- Holds a drone's rotor arm between two flat decks; each arm has two of these.
- Datum: the arm's axis. The arm is a 20 mm tube with 0.8 mm walls, slid in endways.
- Deck faces lie 12 mm above and below the axis. Both decks have 2.9 mm holes, 12.5 mm to each side of the axis. The upper deck is 1.2 mm thick.
- At the outer place of each arm, an M2 screw comes through the upper deck over the axis. Its tip must enter a 2.2 mm hole in the tube, to fix reach and rotation.
- The grip must be tightened from above, with both decks on.
- Worst load: 240 N up or down, when a hand leans on a duct.
- Dry outdoor use; 400 a year.

The tube has to slide in freely and then be held without play, so this is a slit ring: a 20.05 mm bore with 0.4 mm lead-ins, and a 1.5 mm slit on one side. The long screw from the upper deck passes a 2.7 mm hole in the upper half and threads into the lower, so the screw that holds the deck also closes the slit.

The block is 31 x 24 x 5 mm. Its height is the decks' distance, and its length leaves 3 mm outside each screw's axis. Over the tube about 2 mm of metal remains, which is enough thread for the M2 peg.

I mill it from 6061-T6 flat bar and drill the screw holes in a jig. Every clamp gets the peg's thread, though only half of them use it, so one shape serves all places.

CAD program (build123d, mm):

```python
"""Arm clamp. A slit ring round a tube on the x axis. Both decks are screwed to it; the upper screw on its +y side draws the slit shut."""

from build123d import *

UP = (Align.CENTER, Align.CENTER, Align.MIN)
DOWN = (Align.CENTER, Align.CENTER, Align.MAX)
SIDES = (-1, 1)  # lower, upper face
PITCH = {2: 0.4, 2.5: 0.45, 3: 0.5, 5: 0.8}
ARM_D = 20
CLAMP_L, CLAMP_W, CLAMP_H, CLAMP_SLIT, CLAMP_SCREWS, CLAMP_HOLE, CLAMP_TAP_L = 31, 5, 12, 1.5, 25, 2.7, 5  # its height counts from the tube's axis
CLAMP_BORE, CLAMP_LEAD_IN = ARM_D + 0.05, 0.4
PEG_D = 2


def facing(at, way):
    """A place whose z axis points along way."""
    return Plane(origin=at, z_dir=way).location


with BuildPart() as clamp:
    Box(CLAMP_W, CLAMP_L, 2 * CLAMP_H)
    Cylinder(CLAMP_BORE / 2, CLAMP_W, rotation=(0, 90, 0), mode=Mode.SUBTRACT)
    chamfer(clamp.edges().filter_by(GeomType.CIRCLE), CLAMP_LEAD_IN)
    with Locations((0, CLAMP_L / 2, 0)):
        Box(CLAMP_W, CLAMP_L, CLAMP_SLIT, mode=Mode.SUBTRACT)
    with GridLocations(0, CLAMP_SCREWS, 1, 2):
        Cylinder((2.5 - PITCH[2.5]) / 2, 2 * CLAMP_H, mode=Mode.SUBTRACT)
    with Locations(*[facing((0, -CLAMP_SCREWS / 2, s * CLAMP_H), (0, 0, s)) for s in SIDES]):
        Hole(1.25, CLAMP_TAP_L)
    with Locations((0, CLAMP_SCREWS / 2, 0)):
        Cylinder(CLAMP_HOLE / 2, CLAMP_H, align=UP, mode=Mode.SUBTRACT)
        Cylinder(1.25, CLAMP_H, align=DOWN, mode=Mode.SUBTRACT)
    Cylinder(PEG_D / 2, CLAMP_H, align=UP, mode=Mode.SUBTRACT)

result = clamp.part
```
